Each motor of a small quadcopter sits on an arm that a pilot may break and replace in the field. Datum: the motor's axis, x outward along the arm, in mm.

- The motor has four M3 threads on a 16 circle, at 45° to x. A 4.7 wide screw head turns on its axis, 1.2 below its mounting face.
- The inner end is clamped between two flat plates, whose edge lies near x −78. M3 screws pass at (−82.5, −3.1), (−88.2, 9.1) and (−94.6, −3.8).
- The last screw also carries the circuit boards and must stay in place when the arm comes off.
- Load: 13 N upward at the motor, plus crashes.
- One shape has to fit all four corners.
- 6,000 a year, at a middle price.

The arm has to be stiff, cheap to replace and the same at every corner. A flat plate with no upper or lower side does that, since two of the four are simply turned over. I rout it from 5 mm phenolic laminate.

The shank is 9 mm wide. At its inner end the thrust gives 13 × 74 / (9 × 5² / 6) = 26 MPa, about a quarter of what the laminate bears. The tip rises about 2.7 mm at full thrust. That is soft, and flight tests must show whether it is acceptable.

The outer end widens to nearly 22 mm round the four 3.2 mm motor holes. A 7 mm hole in the middle clears the turning screw head by more than 1 mm all round. The root spreads to take the three frame screws. From the board screw's hole a 3.2 mm slot runs out through the inner end. With the other two screws out and this one eased, the arm pulls straight outward and the boards stay.

The model, in build123d:

```python
"""Arm. The same piece serves all four corners; two are turned over. With two screws out, its fork slides off the stack screw and the boards stay."""

import math
from build123d import *

WHEELBASE, DIAGONAL, ARM_ANGLE = 232, 37.5, 33.5
MOTOR_X, MOTOR_Y = WHEELBASE / 2 * math.cos(math.radians(DIAGONAL)), WHEELBASE / 2 * math.sin(math.radians(DIAGONAL))
ARM_T = 5
BRACE_POST = (13.5, 29.5)
ARM_NUT = (25, 22.5)
STACK = 30.5 / 2  # flight stack pattern, 30.5 square
M3_HOLE = 3.2
CORNER_R = 2
SLOT_W = 2.2
ARM_W = 9
ARM_PAD = [(22, 0), (17.8, 5.8), (3.5, 11), (-0.5, 10), (-7, 11), (-19, ARM_W / 2, 10)]
ARM_SHANK = 74
ARM_ROOT = [(22, 31, 4), (16.5, 33.5), (9.5, 33.5), (9.5, 6), (15, 6), (29.5, 19.5, 4)]  # in the frame's x and y
ARM_RELIEF, ARM_SLOT_X, ARM_SLOT_L = 7, 14.5, 7
ARM_FORK_L = 12  # from the stack screw out through the inner end
MOTOR_PCD = 16
CLAMP_HOLES, GUARD_HOLES = (45, 225), (135, 315)  # the four motor holes, as two opposite pairs, in degrees from x


def outline(corners, radius=0, plane=Plane.XY):
    """A polygon with rounded corners; a corner's third number is its own radius."""
    turning = sum(a[0] * b[1] - a[1] * b[0] for a, b in zip(corners, [*corners[1:], corners[0]]))
    with BuildSketch(plane) as shape:
        Polygon(*[c[:2] for c in corners[::1 if turning > 0 else -1]], align=None)
        for x, y, *own in corners:
            if r := own[0] if own else radius:
                fillet(shape.vertices().sort_by_distance((x, y, 0))[0], r)
    return shape.sketch


def across_y(half):
    return [*half, *[(c[0], -c[1], *c[2:]) for c in reversed(half) if c[1]]]


def on_arm(x, y, *radius):
    """A point of the frame's rear left quarter, as the arm has it: the motor at the origin, x outward."""
    point = Vector(x - MOTOR_X, y - MOTOR_Y).rotate(Axis.Z, -ARM_ANGLE)
    return (point.X, point.Y, *radius)


def motor_holes(angles=CLAMP_HOLES + GUARD_HOLES):
    return Locations(*[Vector(MOTOR_PCD / 2, 0).rotate(Axis.Z, angle) for angle in angles])


pad = across_y(ARM_PAD)
root = [(-ARM_SHANK, ARM_W / 2, 4), *[on_arm(*c) for c in ARM_ROOT], (-ARM_SHANK, -ARM_W / 2, 3)]
with BuildPart() as arm:
    extrude(outline([*pad[:len(ARM_PAD)], *root, *pad[len(ARM_PAD):]], CORNER_R), ARM_T / 2, both=True)
    with BuildSketch():
        Circle(ARM_RELIEF / 2)
        with motor_holes():
            Circle(M3_HOLE / 2)
        with Locations(on_arm(*ARM_NUT), on_arm(*BRACE_POST), on_arm(STACK, STACK)):
            Circle(M3_HOLE / 2)
        with Locations((ARM_SLOT_X, 0)):
            SlotOverall(ARM_SLOT_L, SLOT_W)
        with Locations(on_arm(STACK, STACK)):
            Rectangle(ARM_FORK_L, M3_HOLE, align=(Align.MAX, Align.CENTER))
    extrude(amount=ARM_T, both=True, mode=Mode.SUBTRACT)

result = arm.part
```
